The rear axle of a single-speed delivery bicycle is clamped in two plates, one each side, 114 mm apart inside; that makes 4,000 a year. From the axle's centre, with x forward along the chainstay and y up, the chainstay's flat end (28.7 mm high) starts at x = 20. The seat stay's flat end (24 mm wide) starts at (−4, 24) and rises forward at 61 degrees. Both are brazed to the plate's outer face. The M10 axle has 20 mm washers and must slide at least 12.7 mm with them fully seated, to tension the chain, and the wheel comes out backward. An M4 screw at (−24, 20) holds a mudguard stay. The chain pulls the axle forward with 1.9 kN.

A flat plate serves both sides with one drawing, so it is laser cut from 4 mm S355 and painted after brazing.

The slot is 10.3 mm wide and open at the back. Its closed end lets the axle go 7 mm forward, where the washer's rim is still 3 mm short of the chainstay. The lower jaw ends 20 mm behind the datum, so the washer is fully seated until the axle is 10 mm back. That gives 17 mm of travel.

A tongue 28 mm high laps the chainstay for 32 mm. A second one rises to about y = 51 and laps the seat stay for about 25 mm.

The screw gets its own ear behind the upper jaw, with a 4.5 mm hole and almost 5 mm of metal round it. Nearly 9 mm remains under the slot. The nuts' friction alone holds the axle, as the plate has no tensioning screw.

The part in FreeCAD (millimetres):

```python
"""Dropout."""

import FreeCAD as App
import Part
from FreeCAD import Vector

AXLE_D = 10
DROPOUT_T = 4
REAR_EYELET = (-24, 20)
JAW_END = -20
SLOT_W = AXLE_D + 0.3
STAY_HOLE = 4.5


def rounded(corners):
    """A plate with corners (x, y, radius)."""
    points = [Vector(x, y, -DROPOUT_T / 2) for x, y, radius in corners]
    outline = Part.makePolygon(points + points[:1])
    plate = Part.Face(outline).extrude(Vector(0, 0, DROPOUT_T))
    for x, y, radius in corners:
        if radius:
            corner = Vector(x, y, 0)
            edge = min(plate.Edges, key=lambda e: e.CenterOfMass.distanceToPoint(corner))
            plate = plate.makeFillet(radius, [edge])
    return plate


part = rounded([(JAW_END, -14, 4), (52, -14, 4), (52, 14, 4), (22, 14, 8), (17, 42, 4), (-3, 52, 4), (-16, 27, 6), (-31, 27, 6), (-31, 13, 6), (JAW_END, 13, 4)])

eyelet = Part.makeCylinder(STAY_HOLE / 2, 2 * DROPOUT_T, Vector(*REAR_EYELET, -DROPOUT_T))

# the axle slides here to tension the chain
slot_r = SLOT_W / 2
slot_end = -11 + 36 / 2
sides = Part.makePolygon([
    Vector(slot_end, slot_r, -DROPOUT_T),
    Vector(slot_end - 36, slot_r, -DROPOUT_T),
    Vector(slot_end - 36, -slot_r, -DROPOUT_T),
    Vector(slot_end, -slot_r, -DROPOUT_T),
])
seat = Part.Arc(
    Vector(slot_end, -slot_r, -DROPOUT_T),
    Vector(slot_end + slot_r, 0, -DROPOUT_T),
    Vector(slot_end, slot_r, -DROPOUT_T),
).toShape()
slot = Part.Face(Part.Wire(sides.Edges + [seat])).extrude(Vector(0, 0, 2 * DROPOUT_T))

result = part.cut(eyelet).cut(slot)
Part.show(result)
```
